This is the main body of a left side-brush gearmotor for a robot vacuum. It carries the motor, two gear pins and the chassis fixings. Datum: motor axis, and the face the motor stands on; sizes in mm.

- Motor, above: can 32, pilot boss 6.2 x 1.8, two M2.5 threads on a 17 circle at 54.5 and 234.5 degrees.
- Pins of 2, with a straight knurl 2.2 across and 2.4 long at the upper end: at (-10.0, 7.7), from 1 to 13 below; at (0, 18.5), from 1.3 above to 6.7 below.
- Gears: 21.7 across on the first pin, 4.4 to 6.7 below; 24.2 on the second, 7.4 to 10.9 below. Both hubs end 4.1 below.
- A cover closes the underside, 12 below, with four 2.2 x 8 tapping screws; it is 1.9 thick under their heads. At the three screws under the motor its wells rise to 9.6 below.
- Chassis posts of 5, with pan-head screws (heads 5.6): (21.3, -7.4), (-18.3, -12.7), (-11.2, 33.8); tops 8.5, 9.5 and 8.5 below.

The second pin takes 60 N sideways, 5.4 below. Moulds have no slides. 200,000 a year.

Motor, pins and posts all have to be held from one piece, and at 200,000 a year that is an injection moulding. I choose ABS, with a 1.5 mm deck and side walls, and draw every feature along the one opening direction. Where the deck steps down beside the cup, over the first pin's gear, it is 1.2 mm.

A 6.3 mm hole centres the motor's pilot boss. The cup round the can is 9.5 mm deep and stands 0.5 mm clear at its floor, so it doesn't fight the pilot. The plan is a teardrop round the can and both gears.

The pins press into 1.985 mm seats in 4.6 mm bosses. The loaded pin's seat runs up into a small boss on the deck, which makes it 5.1 mm deep, lead-in included. The boss tips stop 3.8 mm below the deck and leave the gear hubs 0.3 mm of end play.

Three ears have 5.6 mm sockets for the posts, 2 mm floors and 6 mm recesses for the heads. Four pilot holes of 1.75 mm take the cover's screws, three in ribbed bosses and one in the root of an ear.

CAD program (FreeCAD, mm):

```python
"""Left housing."""

import FreeCAD as App
import Part
from FreeCAD import Vector
from math import acos, atan2, cos, degrees, dist, radians, sin, tan


def polar(radius, angle, about=(0, 0)):
    return about[0] + radius * cos(radians(angle)), about[1] + radius * sin(radians(angle))


def bearing(start, end):
    return degrees(atan2(end[1] - start[1], end[0] - start[0]))


def tangent_normal(a, b):
    """Direction of the outward normal of the tangent that runs counter-clockwise from circle a to circle b; a circle is (centre, radius)."""
    return bearing(a[0], b[0]) - degrees(acos((a[1] - b[1]) / dist(a[0], b[0])))


FAST_MODULE, PINION_TEETH, WHEEL_TEETH = 0.4, 10, 53  # first mesh
SLOW_MODULE, DRIVER_TEETH, OUTPUT_TEETH = 0.6, 10, 39  # second mesh
RUNNING_PLAY = 0.12
FAST_CENTRES = FAST_MODULE * (PINION_TEETH + WHEEL_TEETH) / 2 + RUNNING_PLAY / 2
SLOW_CENTRES = SLOW_MODULE * (DRIVER_TEETH + OUTPUT_TEETH) / 2
NOSE_Y = 18.5
MOTOR_AT, OUTPUT_AT = (0, 0), (0, NOSE_Y)
LOBE_ANGLE = 90 + degrees(acos((FAST_CENTRES**2 + NOSE_Y**2 - SLOW_CENTRES**2) / (2 * FAST_CENTRES * NOSE_Y)))
IDLER_AT = polar(FAST_CENTRES, LOBE_ANGLE)
WALL, LOBE_WALL = 1.5, 1.2
LEAST_DRAFT, DRAFT = 0.6, 1
RIM_Z, LOBE_Z, CUP_Z = -12, -2.5, 9.5
CUP_R, NOSE_R, LOBE_R = 18.5, 14.4, 12.9
CUP_MOUTH_R, CUP_FLOOR_R, CUP_EDGE = 16.9, 16.5, 0.4
DECK_EDGE = 0.8
SINK = 0.05  # the flanks run this far inside the cup's wall, so that they meet it in a crease
CIRCLES = [(MOTOR_AT, CUP_R - SINK), (OUTPUT_AT, NOSE_R), (IDLER_AT, LOBE_R)]
STEP_ANGLE, STEP_SETBACK = tangent_normal(CIRCLES[1], CIRCLES[2]), -1.2
NOSE_BOSS_D, NOSE_BOSS_Z = 6, 2.5
DIMPLE_AT, DIMPLE_D, DIMPLE_DEPTH, PIP_D = (-6.3, 23.5), 2.3, 0.5, 0.9
EARS = [((21.3, -7.4), -8, 4.5, 3, -4.5, 2), ((-18.3, -12.7), 221, 4.4, 1, -3.5, 4), ((-11.2, 33.8), 110, 4.2, 5, -4.5, 2)]
EAR_LENGTH, EAR_EDGE, EAR_BLEND, EAR_BURIED = 10, 0.5, 2, 0.15
EAR_RING, EAR_MOUTH = 0.3, 0.3  # a round boss stands this far above each ear's web, and its mouth is rounded
EAR_HOLE_D, EAR_RECESS_D = 3.2, 6  # for the vacuum's pan-head screws, ISO 7049 ST2.9 or ISO 7045 M3, with heads of 5.6
EAR_FLOOR, EAR_SOCKET_D = 2, 5.6  # the socket takes a post of the chassis
EAR_CORING_AT, EAR_CORING_D, EAR_CORING_DEPTH = (16.8, -9.4), 1.7, 6  # hollows the thick root of the inner ear
PILOT_HOLE_D, MOTOR_HOLE_D = 6.3, 2.8
PIN_SEAT_D = 1.985  # the pins are pressed in knurl first, down to the seats' floors
IDLER_PIN_TOP, OUTPUT_PIN_TOP = -1, 1.3
PIN_BOSS_D, PIN_BOSS_Z, PIN_BOSS_TIP_D = 4.6, -3.8, 3.8
SCREW_CIRCLE_R, SCREW_ANGLES = 12.8, (25, 210, 290)
BOSS_SCREWS = [polar(SCREW_CIRCLE_R, angle) for angle in SCREW_ANGLES]
EAR_SCREW = (-11.3, 28.3)  # the fourth cover screw, in the root of the nose ear
BOSS_D, BOSS_Z, SCREW_PILOT_D, SCREW_PILOT_DEPTH, RIB, RIB_Z = 4.4, -9.6, 1.75, 6.6, 1.2, -8.6
LEAD_IN, ROOT_R = 0.3, 0.4
TAG_ANGLE = 54.5
MOTOR_SCREW_R = 8.5
MOTOR_SCREWS = [polar(MOTOR_SCREW_R, TAG_ANGLE + turn) for turn in (0, 180)]
UP = Vector(0, 0, 1)


def edges_at(part, z):
    return [e for e in part.Edges if abs(e.CenterOfMass.z - z) < 1e-3 and all(abs(v.Z - z) < 1e-3 for v in e.Vertexes)]


def line(start, end, z):
    return Part.LineSegment(Vector(*start, z), Vector(*end, z)).toShape()


def arc(centre, radius, start, sweep, z):
    return Part.Arc(*[Vector(*polar(radius, start + part * sweep, centre), z) for part in (0, 0.5, 1)]).toShape()


def drafted_disc(diameter, z, height, at=(0, 0), draft=DRAFT):
    """A round block that stands on z and narrows upwards."""
    return Part.makeCone(diameter / 2, diameter / 2 - height * tan(radians(draft)), height, Vector(*at, z))


def half_section(points, at=(0, 0)):
    """A section of corners (radius, z) or (radius, z, fillet), to be revolved about the upright through at."""
    corners = [Vector(at[0] + point[0], at[1], point[1]) for point in points]
    edges, ends = [], []
    for k, (point, corner) in enumerate(zip(points, corners)):
        if len(point) == 2:
            ends.append((corner, corner, None))
            continue
        radius = point[2]
        back = (corners[k - 1] - corner).normalize()
        ahead = (corners[(k + 1) % len(corners)] - corner).normalize()
        half = back.getAngle(ahead) / 2
        start, end = corner + back * (radius / tan(half)), corner + ahead * (radius / tan(half))
        middle = corner + (back + ahead).normalize() * (radius / sin(half) - radius)
        ends.append((start, end, Part.Arc(start, middle, end).toShape()))
    for k, (_, end, rounding) in enumerate(ends):
        if rounding:
            edges.append(rounding)
        edges.append(Part.LineSegment(end, ends[(k + 1) % len(ends)][0]).toShape())
    return Part.Face(Part.Wire(edges))


def revolved(section, at=(0, 0)):
    return section.revolve(Vector(*at, 0), UP, 360)


def hole(diameter, mouth, floor, at=(0, 0), draft=0):
    """The section of a hole with a lead-in; a drafted one has its diameter halfway down."""
    r, way, lean = diameter / 2, 1 if floor > mouth else -1, abs(floor - mouth) / 2 * tan(radians(draft))
    return half_section([(0, mouth), (r + lean + LEAD_IN, mouth), (r + lean, mouth + way * LEAD_IN), (r - lean, floor), (0, floor)], at)


def boss(diameter, root, tip, at=(0, 0), draft=DRAFT, edge=0.0, root_r=ROOT_R):
    """The section of a drafted boss that grows from a face with a fillet, and ends in a chamfer if edge is given."""
    r, way = diameter / 2, 1 if tip > root else -1
    tip_r, foot_r, sunk = r - abs(tip - root) * tan(radians(draft)), r + 1.5 * root_r, root - way * LEAD_IN
    end = [(tip_r, tip - way * edge), (tip_r - edge, tip)] if edge else [(tip_r, tip)]
    return half_section([(0, sunk), (foot_r, sunk), (foot_r, root), (r, root, root_r), *end, (0, tip)], at)


def teardrop(inset, z):
    """The gearbox in plan: tangents round the cup, the nose and the lobe."""
    normals = [tangent_normal(a, b) for a, b in zip(CIRCLES, CIRCLES[1:] + CIRCLES[:1])]
    edges = []
    for k, (centre, radius) in enumerate(CIRCLES):
        next_centre, next_radius = CIRCLES[(k + 1) % len(CIRCLES)]
        edges.append(arc(centre, radius - inset, normals[k - 1], (normals[k] - normals[k - 1]) % 360, z))
        edges.append(line(polar(radius - inset, normals[k], centre), polar(next_radius - inset, normals[k], next_centre), z))
    return Part.Wire(edges)


def drafted_teardrop(inset, top, draft):
    lean = (top - RIM_Z) * tan(radians(draft))
    return Part.makeLoft([teardrop(inset, RIM_Z), teardrop(inset + lean, top)], True, True)


def lobe_side(depth, draft, beyond=0):
    """All that lies on the lobe's side of the step in the deck, from the deck down to depth."""
    corners = [(0, 0), (3 * CUP_R, 0), (3 * CUP_R, -depth), (depth * tan(radians(draft)), -depth), (0, 0)]
    section = Part.Face(Part.makePolygon([Vector(x, -2.5 * CUP_R, z) for x, z in corners]))
    side = section.extrude(Vector(0, 5 * CUP_R, 0))
    at = polar(STEP_SETBACK + beyond, STEP_ANGLE - 90, IDLER_AT)
    side.Placement = App.Placement(Vector(*at, 0), App.Rotation(UP, STEP_ANGLE + 90))
    return side


def ear_blend(centre, radius, normal, way):
    """Centre of the blend between an ear's flank and the buried outline, and the bearing from there to the outline."""
    start = polar(radius + EAR_BLEND, normal, centre)
    track = line(start, polar(EAR_LENGTH, normal + way * 90, start), 0)
    at = teardrop(EAR_BURIED - EAR_BLEND, 0).distToShape(track)[1][0][0]
    foot = teardrop(EAR_BURIED, 0).distToShape(Part.Vertex(at))[1][0][0]
    return (at.x, at.y), bearing((at.x, at.y), (foot.x, foot.y))


def ear_plan(centre, direction, radius, flare, inset, z):
    """A lug whose flanks blend into an outline that lies buried in the wall."""
    left, right = direction + 90 - flare, direction - 90 + flare
    left_at, left_in = ear_blend(centre, radius, left, 1)
    right_at, right_in = ear_blend(centre, radius, right, -1)
    tip_r, blend_r, root_r = radius - inset, EAR_BLEND + inset, EAR_BLEND + WALL

    def turn(start, end):
        return (end - start + 180) % 360 - 180

    return Part.Wire([
        arc(centre, tip_r, right, left - right, z),
        line(polar(tip_r, left, centre), polar(blend_r, left + 180, left_at), z),
        arc(left_at, blend_r, left + 180, turn(left + 180, left_in), z),
        line(polar(blend_r, left_in, left_at), polar(root_r, left_in, left_at), z),
        line(polar(root_r, left_in, left_at), polar(root_r, right_in, right_at), z),
        line(polar(root_r, right_in, right_at), polar(blend_r, right_in, right_at), z),
        arc(right_at, blend_r, right_in, turn(right_in, right + 180), z),
        line(polar(blend_r, right + 180, right_at), polar(tip_r, right, centre), z),
    ])


def gearbox_body():
    body = drafted_teardrop(0, 0, LEAST_DRAFT)
    body = body.cut(lobe_side(-LOBE_Z, 3 * DRAFT))
    body = body.makeFillet(DECK_EDGE, edges_at(body, 0))
    lobe_edges = edges_at(body, LOBE_Z)
    foot_of_step = max((e for e in lobe_edges if isinstance(e.Curve, Part.Line)), key=lambda e: e.Length)
    return body.makeFillet(DECK_EDGE, [e for e in lobe_edges if not e.isSame(foot_of_step)])


def ear(centre, direction, radius, flare, top):
    slope = tan(radians(DRAFT))
    web_z = top - EAR_RING
    lug = Part.makeLoft([
        ear_plan(centre, direction, radius, flare, 0, RIM_Z),
        ear_plan(centre, direction, radius, flare, (web_z - RIM_Z) * slope, web_z),
    ], True, True)
    # The fillet runs on along the flanks, which are tangent to the arcs
    lug = lug.makeFillet(EAR_EDGE, [e for e in edges_at(lug, web_z) if isinstance(e.Curve, Part.Circle)])
    # Round boss for the screw
    ring_r = radius - (top - RIM_Z) * slope - SINK
    ring = half_section([(0, top - WALL), (ring_r + WALL * slope, top - WALL), (ring_r, top, EAR_EDGE), (0, top)], centre)
    return lug.fuse(revolved(ring, centre)).removeSplitter()


def ear_recess(centre, top, depth):
    """The section of the recess for a screw's head, with a rounded mouth."""
    r, rim_r = EAR_RECESS_D / 2, EAR_RECESS_D / 2 + 1.5 * EAR_MOUTH
    return half_section([(0, top - depth), (r - depth * tan(radians(LEAST_DRAFT)), top - depth), (r, top, EAR_MOUTH), (rim_r, top), (rim_r, top + EAR_MOUTH), (0, top + EAR_MOUTH)], centre)


def housing_skin():
    """The housing's outside, solid below the deck."""
    skin = drafted_disc(2 * CUP_R, RIM_Z, CUP_Z - RIM_Z, draft=LEAST_DRAFT)
    skin = skin.fuse(gearbox_body()).removeSplitter()
    for centre, direction, radius, flare, top, recess in EARS:
        skin = skin.fuse(ear(centre, direction, radius, flare, top)).removeSplitter()
        skin = skin.cut(revolved(ear_recess(centre, top, recess), centre)).removeSplitter()
    # Boss over the output pin
    nose_boss = half_section([(0, 0), (NOSE_BOSS_D / 2, 0), (NOSE_BOSS_D / 2 - NOSE_BOSS_Z * tan(radians(DRAFT)), NOSE_BOSS_Z, EAR_EDGE), (0, NOSE_BOSS_Z)], OUTPUT_AT)
    skin = skin.fuse(revolved(nose_boss, OUTPUT_AT)).removeSplitter()
    # Motor cup
    cup = half_section([(0, 0), (CUP_FLOOR_R, 0, ROOT_R), (CUP_MOUTH_R, CUP_Z), (0, CUP_Z)])
    skin = skin.cut(revolved(cup)).removeSplitter()
    skin = skin.makeFillet(CUP_EDGE, edges_at(skin, CUP_Z))
    # Gate dimple with its pip
    dish_r = (DIMPLE_D**2 / 4 + DIMPLE_DEPTH**2) / (2 * DIMPLE_DEPTH)
    skin = skin.cut(Part.makeSphere(dish_r, Vector(*DIMPLE_AT, dish_r - DIMPLE_DEPTH)))
    pip = Part.makeCylinder(PIP_D / 2, DIMPLE_DEPTH, Vector(*DIMPLE_AT, -1.5 * DIMPLE_DEPTH))
    return skin.fuse(pip).removeSplitter()


def gear_chamber():
    """The room under the deck, lower under the lobe, with the bosses and ribs that hang in it."""
    lobe_depth = LOBE_WALL - LOBE_Z
    under_lobe = lobe_side(lobe_depth, DRAFT, WALL).cut(drafted_disc(2 * (CUP_R - WALL), -lobe_depth, lobe_depth))
    room = drafted_teardrop(WALL, -WALL, DRAFT)
    room = room.makeFillet(ROOT_R, edges_at(room, -WALL))
    room = room.cut(under_lobe).removeSplitter()
    for at in (IDLER_AT, OUTPUT_AT):
        pin_boss = boss(PIN_BOSS_D, -WALL, PIN_BOSS_Z, at, edge=(PIN_BOSS_D - PIN_BOSS_TIP_D) / 2)
        room = room.cut(revolved(pin_boss, at)).removeSplitter()
    lean = (-WALL - RIB_Z) * tan(radians(LEAST_DRAFT))
    rib_corners = [(-RIB / 2, -WALL), (RIB / 2, -WALL), (RIB / 2 - lean, RIB_Z), (lean - RIB / 2, RIB_Z), (-RIB / 2, -WALL)]
    for at, angle in zip(BOSS_SCREWS, SCREW_ANGLES):
        room = room.cut(revolved(boss(BOSS_D, -WALL, BOSS_Z, at, LEAST_DRAFT), at)).removeSplitter()
        rib = Part.Face(Part.makePolygon([Vector(0, y, z) for y, z in rib_corners])).extrude(Vector(CUP_R - SCREW_CIRCLE_R, 0, 0))
        rib.Placement = App.Placement(Vector(*at, 0), App.Rotation(UP, angle))
        room = room.cut(rib).removeSplitter()
    return room


def make_left_housing():
    housing = housing_skin().cut(gear_chamber()).removeSplitter()
    # Motor: pilot hole and two screw holes
    cutters = [revolved(hole(PILOT_HOLE_D, 0, -WALL))]
    cutters += [Part.makeCylinder(MOTOR_HOLE_D / 2, WALL, Vector(*at, -WALL)) for at in MOTOR_SCREWS]
    # Seats of the gear pins
    for at, top in ((IDLER_AT, IDLER_PIN_TOP), (OUTPUT_AT, OUTPUT_PIN_TOP)):
        cutters.append(revolved(hole(PIN_SEAT_D, PIN_BOSS_Z, top, at), at))
    # Pilot holes of the cover screws
    for at, mouth in [*((at, BOSS_Z) for at in BOSS_SCREWS), (EAR_SCREW, RIM_Z)]:
        cutters.append(revolved(hole(SCREW_PILOT_D, mouth, mouth + SCREW_PILOT_DEPTH, at, LEAST_DRAFT), at))
    # Ears: socket and hole
    for centre, _, _, _, top, recess in EARS:
        floor_z = top - recess - EAR_FLOOR
        cutters.append(drafted_disc(EAR_SOCKET_D, RIM_Z, floor_z - RIM_Z, centre))
        cutters.append(Part.makeCylinder(EAR_HOLE_D / 2, EAR_FLOOR, Vector(*centre, floor_z)))
    cutters.append(drafted_disc(EAR_CORING_D, RIM_Z, EAR_CORING_DEPTH, EAR_CORING_AT))
    for cutter in cutters:
        housing = housing.cut(cutter)
    return housing.removeSplitter()


result = make_left_housing()
Part.show(result)
```
